A combination lock has four identical number wheels, so we need 12,000 a year. Datum: the wheel's axis and the middle of its width.

It stands in a window 4.2 mm wide. The cap's top face is 5.7 above the axis, and a fingertip rolls the wheel from there. It must rest in ten positions under a spring finger with a nose of 1.5 radius, pressed on the rim at the side.

The wheel rides on a plastic sleeve with a hub of about 4.5 across. The sleeve enters from the left with a 5.4 drum and eight radial teeth, 0.85 wide and out to radius 3.7, which reach 1.5 into the wheel. The teeth stand 36° apart, one of them in line with the spring finger when the wheel rests. They must drive in any of the ten positions. To change the code the sleeve slides 2 to the left, the wheel turns, and the teeth must find their way back in.

At 12,000 a year, with notches and slots all along one axis, a zinc die casting comes out finished apart from its digits, tumbling and nickel plating. Every cast feature opens along the axis or on the rim, so there are no undercuts.

The wheel is 14 mm across, which puts 1.3 mm above the cap for the finger, and 3.8 wide, for 0.2 a side in the window. Ten rim notches, 0.4 mm deep with a 1.6 radius, fit the spring's nose.

From the left face a 5.8 mm counterbore goes 1.8 deep, so the 1.5 mm teeth never touch bottom. Ten slots, 1.05 mm wide, give the teeth 0.1 a side. At the face they flare to 1.55 mm, which guides the teeth back in when a wheel stands a little off its digit.

With a bare rim, nobody can read or dial a code. So the ten lands between the notches, each 2.4 mm long round the rim, carry the digits 0 to 9: 2 mm high, upright with the slotted face on the left, engraved 0.2 mm deep after tumbling and filled with black paint after plating. They are 1.2 mm wide, in straight strokes of 0.3 mm, and leave 0.2 mm of land above and below.

The part in FreeCAD (millimetres):

```python
"""Wheel."""

import math

import FreeCAD as App
import Part
from FreeCAD import Vector

WHEEL_D = 14
WHEEL_W = 3.8
DIGITS, CLICK_R, CLICK_DEEP = 10, 1.6, 0.4
HUB_D, DRUM_D, TOOTH_R, TOOTH_W, MESH, RUN = 4.4, 5.4, 3.7, 0.85, 1.5, 0.2  # sleeve in wheel
TOOTH_LEAD = (0.25, 0.45)  # point of the teeth and flare of their slots: across, along
DIGIT_W, DIGIT_H, DIGIT_DEEP, STROKE = 1.2, 2, 0.2, 0.3  # engraved after tumbling, filled with black paint after plating
STROKES = ["79317", "82", "796413", "7964631", "74693", "974631", "971364", "793", "7931746", "647931"]  # 0 to 9, each drawn from key to key of a calculator

ORIGIN, AXIS = Vector(0, 0, 0), Vector(1, 0, 0)


def polygon(points):
    """A flat face in the XY plane."""
    return Part.Face(Part.makePolygon([Vector(x, y, 0) for x, y in points + points[:1]]))


def spline_bar(widths, reach):
    """A tooth or its slot, which runs out from the wheel's axis; widths: (place along the axis, width there)."""
    points = [(x, -w / 2) for x, w in widths] + [(x, w / 2) for x, w in reversed(widths)]
    return polygon(points).extrude(Vector(0, 0, reach))


def digit(keys):
    """A digit's strokes, upright as seen from above, through the top of the rim."""
    places = [(((int(k) - 1) % 3 - 1) * (DIGIT_W - STROKE) / 2, ((int(k) - 1) // 3 - 1) * (DIGIT_H - STROKE) / 2) for k in keys]
    boxes = []
    for (x, y), (u, v) in zip(places, places[1:]):
        corner = Vector(min(x, u) - STROKE / 2, min(y, v) - STROKE / 2, WHEEL_D / 2 - 0.5)
        boxes.append(Part.makeBox(abs(u - x) + STROKE, abs(v - y) + STROKE, 1, corner))
    strokes = boxes[0]
    for box in boxes[1:]:
        strokes = strokes.fuse(box)
    return strokes.removeSplitter()


face, width = -WHEEL_W / 2, TOOTH_W + RUN
slot = spline_bar([(face, width + 2 * TOOTH_LEAD[0]), (face + TOOTH_LEAD[1], width), (face + MESH + 0.3, width)], TOOTH_R + RUN)

draft = WHEEL_W * math.tan(math.radians(0.6))  # the rim narrows by this much towards +X
hub_r, drum_r, floor = (HUB_D + RUN) / 2, DRUM_D / 2 + RUN, face + MESH + 0.3
profile = polygon([
    (face, drum_r),
    (floor, drum_r),
    (floor, hub_r),
    (-face, hub_r),
    (-face, WHEEL_D / 2 - draft),
    (face, WHEEL_D / 2),
])
wheel = profile.revolve(ORIGIN, AXIS, 360)

click = Part.makeCone(CLICK_R, CLICK_R + draft, WHEEL_W, Vector(face, WHEEL_D / 2 - CLICK_DEEP + CLICK_R, 0), AXIS)
for n in range(DIGITS):
    wheel = wheel.cut(click.rotated(ORIGIN, AXIS, n * 360 / DIGITS))
for n in range(DIGITS):  # ten places for the sleeve's teeth
    wheel = wheel.cut(slot.rotated(ORIGIN, AXIS, (n + 0.5) * 360 / DIGITS))

core_r = WHEEL_D / 2 - DIGIT_DEEP
core = polygon([(face, 0), (-face, 0), (-face, core_r - draft), (face, core_r)]).revolve(ORIGIN, AXIS, 360)
for n, keys in enumerate(STROKES):  # one on each land; seen from above, 1 follows below 0
    wheel = wheel.cut(digit(keys).cut(core).rotated(ORIGIN, AXIS, n * 360 / DIGITS))

result = wheel.removeSplitter()
Part.show(result)
```
